The deck parts an incubator's foam insulation from the machine bay above. Positions are x/y in mm, from the centre line and back from the door frame's face; heights count from the deck's top.
- Side panels: inner faces at x ±374. Their rear flanges, from x ±355 outward, fill y 813 to 814.
- Front rail ends at y 1, back panel begins at 814.
- Door-frame returns pass through at x ±320 to ±322 and ±373 to ±374, up to y 21.
- An air divider's side flanges start at height 20.
- Cooling unit, 11 kg: M6 at -57/420, 203/420, -57/740, 203/740.
- Terminal rail: M4 at -45/250, 225/250. Earth points: M4 at 335/690, -95/500.
- Cables: 30 mm passage at 200/45, 10 mm at 230/150.
- Foam closes the underside before anything is mounted.
- Neighbours are stainless 304. 200 a year.

Once the foam is in, nobody can hold a nut under the deck. So the cooling unit, rail and earth wires go on clinch studs pressed in beforehand, through four 6 mm and four 4 mm holes. M6 clinch studs want about 1.6 mm of sheet, which rules out 1 mm; I use 2 mm. The weight, 11 kg on four feet, is slight, and the foam supports the sheet as well.

Stainless 304 is laser-cut and folded, and welds to the shell. Flanges along both sides turn up and lie against the side panels. They stand 18 mm above the deck, 2 mm below the divider's flanges, and start at y 24, behind the frame's returns.

Ahead of them the sheet is only 740 mm wide, which clears the outer returns. Two slits, 4 mm wide, let the inner pairs through. The rear corners are notched by 2 mm for the side panels' flanges.

Holes of 30 and 10 mm pass the two cables.

The part in OpenSCAD (millimetres):

```openscad
// Deck.

$fn = 96;

T = 1;  // the usual folded sheet; inside radii are one thickness
WIDTH = 750;
DEPTH = 815;
JAMB = 54;
REBATE = 21;
OPEN_W = WIDTH - 2 * JAMB;
DECK_T = 2;
LEDGE = 24;
FLANGE = 20;
LAMP_LEAD = [230, 150];
UNIT_X = 73;
UNIT_Y = 580;
UNIT_FEET = [for (x = [-130, 130], y = [-160, 160]) [x, y]];
RAIL_X = 90;
RAIL_Y = 250;
RAIL_STUDS = [-135, 135];
EARTHS = [[335, 690], [-95, 500]];
SWITCH_X = 200;
WELLS = [[SWITCH_X, 45, 30], [LAMP_LEAD[0], LAMP_LEAD[1], 10]];  // x, y, diameter
DECK_STUDS = concat([for (x = RAIL_STUDS) [RAIL_X + x, RAIL_Y]], EARTHS);

eps = 0.01;

// Upright rectangle on the x axis with its two lower corners rounded.
module trough(width, height, r) {
    hull() {
        for (x = [-1, 1])
            translate([x * (width / 2 - r), r])
                circle(r);
        translate([-width / 2, r])
            square([width, height - r]);
    }
}

// Section of sheet folded up at both sides.
module channel(width, height, t = T) {
    difference() {
        trough(width, height, 2 * t);
        translate([0, t])
            trough(width - 2 * t, height - t + eps, t);
    }
}

// Round holes of one diameter.
module circles(holes, d) {
    for (hole = holes)
        translate(hole)
            circle(d = d);
}

// The inside of the shell from above, slit for the jambs' returns and notched for the sides' flanges.
module plan(inset = 0) {
    difference() {
        translate([0, DEPTH / 2])
            square([WIDTH - 2 * (T + inset), DEPTH - 2 * T], center = true);
        for (side = [-1, 1]) {
            translate([side * OPEN_W / 2, 0])
                square([4 * T, 2 * REBATE + 2], center = true);
            translate([side * WIDTH / 2, DEPTH])
                square([2 * FLANGE + 2, 6 * T], center = true);
        }
    }
}

module deck() {
    difference() {
        union() {
            translate([0, 0, -DECK_T])
                linear_extrude(DECK_T)
                    plan(2 * DECK_T);
            translate([0, DEPTH - 3 * T, -DECK_T])
                rotate([90, 0, 0])
                    linear_extrude(DEPTH - 3 * T - LEDGE)
                        channel(WIDTH - 2 * T, FLANGE, DECK_T);
        }
        translate([0, 0, -DECK_T - eps])
            linear_extrude(DECK_T + 2 * eps) {
                for (well = WELLS)
                    translate([well[0], well[1]])
                        circle(d = well[2]);
                circles(DECK_STUDS, 4);
                translate([UNIT_X, UNIT_Y])
                    circles(UNIT_FEET, 6);
            }
    }
}

deck();
```
